Two guide rollers keep a welding carriage parallel to the edge of a steel plate. Each turns on an upright axis in a short piece of rectangular tube. Datum: the roller's axis at mid-height of the tube, z up, in mm.

- Axle: a ground steel sleeve, 9.95 across and 17 long, clamped between the tube's upper and lower walls at z ±8.5.
- Tube: 37 wide inside. It ends 10 from the axis, on the plate's side, and the roller must reach past it.
- Plate: its top is at z 4, its edge may be burred or rounded at the top corner.
- Side force up to 70 N, at a walking pace or far slower.
- Spatter, grinding dust, hot plate, no regular greasing.
- 800 a year.

With no regular greasing I want a metal that runs on a steel sleeve by itself and that spatter doesn't readily stick to. Free-cutting brass does both and turns quickly.

The tread is 34 across. That leaves 1.5 to each side wall and puts the contact 7 mm beyond the tube's end, so the tube never rubs on the plate. The tread is only 9 high and sits low: with the roller down on the tube's lower wall it ends at z 0.5, which is 3.5 below the plate's top, and a burred corner doesn't touch it. Under its 1 mm chamfer the full diameter begins at z -0.5, so a plate less than 4.5 thick isn't guided; one of 6 still has 1.5 of tread to run on.

Above the tread a slim hub, 16 across, carries the bore on to a full 16.5. This keeps the roller upright on its sleeve with 0.5 of end play between the tube's walls. Over a 10 mm bore of that length, 70 N is 0.4 MPa on average. But a thick plate pushes on the middle of the tread, only 4 above the roller's lower face, so the lowest 12 of the bore take the load, with a peak of 2 x 70 / (10 x 12) = 1.2 MPa at the lower end. That is still low for brass on steel, so wear should be slow, and fastest at that end.

CAD program (OpenSCAD, mm):

```openscad
// Roller. Here z = 0 is its lower face, which lies at the brief's z -8.5 when it rests on the tube's lower wall.

$fn = 96;

EDGE = 0.5;  // lead-in and edge break
ROLLER_D = 34;
ROLLER_W = 16.5;
ROLLER_HUB = 16;
ROLLER_TREAD = 9;
ROLLER_BORE = 10;
TREAD_EDGE = 1;

// The half section of the turned piece, as (radius, z) points.
module half_section() {
    polygon([
        [ROLLER_BORE / 2, 0],
        [ROLLER_D / 2, 0],
        [ROLLER_D / 2, ROLLER_TREAD - TREAD_EDGE],
        [ROLLER_D / 2 - TREAD_EDGE, ROLLER_TREAD],
        [ROLLER_HUB / 2, ROLLER_TREAD],
        [ROLLER_HUB / 2, ROLLER_W - EDGE],
        [ROLLER_HUB / 2 - EDGE, ROLLER_W],
        [ROLLER_BORE / 2 + EDGE, ROLLER_W],
        [ROLLER_BORE / 2, ROLLER_W - EDGE]
    ]);
}

module roller() {
    rotate_extrude() half_section();
}

roller();
```
